Design the push button of a firefighter's hand light. A thick glove works it, with 10 N at most, and it keeps out water to IP67.

Measure from its seat in the housing, outward positive. The seat's recess has a radius of 9.1. A fixed ring with a bore of radius 8 covers it, with its underside at 1.2 and its top at 2.9. A guard round the button rises to 6.3. A hole through the seat, radius 2.35 narrowing to 2.2, leads down to a small switch. The switch's top is at −9.9; it clicks after 0.25 mm at 2.6 N and must never see more than 30 N. From radius 3.7 to 6.7 the seat is partly hollow.

Positions vary by a few tenths from light to light. Quantity: 10,000 a year.

Button, seal and plunger can be one silicone piece, compression moulded at 60 Shore A.

The flange is 1.5 mm thick when free and is clamped to 1.2 mm: 20% squeeze. It never moves, so the seal doesn't wear. Above it a 1 mm wall carries a 1.1 mm dome, 15.6 mm across. The crown is at 4.5 mm, 1.8 mm below the guard, so a flat surface can't press it. Three raised rings give a glove some grip.

A 4 mm stem reaches down to −9.6, leaving 0.3 mm of play above the switch. The stem is soft: about 3.6 MPa × 12.6 mm² / 11.4 mm = 4 N/mm. It takes up the scatter in position and clicks the switch after about 0.65 mm of give.

On a hard push, a shoulder of 3.3 mm radius lands on the solid part of the seat after 1.8 mm. The stem then carries only about 5 N, and the housing takes most of the rest.

The part in OpenSCAD (millimetres):

```openscad
// Boot. Its soft stem works the switch with 4 N a mm; a harder push lands its shoulder on the seat, and the switch gets under 30 N.

$fn = 96;

WING_Y = 11.4;
PCB_T = 1.6;
SWITCH_H = 4.3;
SEAT_Y = 27.2;
BOOT_R = 7.8;
BOOT_H = 4.5;
BOOT_T = 1.1;
FLANGE_R = 8.8;
FLANGE_GAP = 1.2;
FLANGE_SQUEEZE = 0.15;
STEM_D = 4;
STEM_PLAY = 0.3;
BOOT_STOP = 1.8;
STEM_TIP = WING_Y + PCB_T + SWITCH_H + STEM_PLAY - SEAT_Y;

// radii
dome = 22;
shoulder = STEM_D / 2 + 1.3;
inside = BOOT_R - 1;

function crown(r) = BOOT_H - dome + sqrt(dome^2 - r^2);

// the flange is drawn at its free thickness
low = -FLANGE_SQUEEZE;
high = FLANGE_GAP + FLANGE_SQUEEZE;

crown_steps = 32;

module boot_profile() {
    polygon(concat(
        [
            [BOOT_R, high], [FLANGE_R, high], [FLANGE_R, low], [inside, low],
            [inside, crown(inside) - BOOT_T], [shoulder, crown(shoulder) - BOOT_T],
            [shoulder, BOOT_STOP], [STEM_D / 2, BOOT_STOP],
            [STEM_D / 2 - 0.2, STEM_TIP], [0, STEM_TIP]
        ],
        [for (i = [0 : crown_steps]) let (r = BOOT_R * i / crown_steps) [r, crown(r)]]
    ));
}

// grip rings
module rings_profile() {
    for (r = [3.7, 5.1, 6.5])
        translate([r, crown(r) - 0.15])
            circle(r = 0.4);
}

rotate_extrude()
    union() {
        boot_profile();
        rings_profile();
    }
```
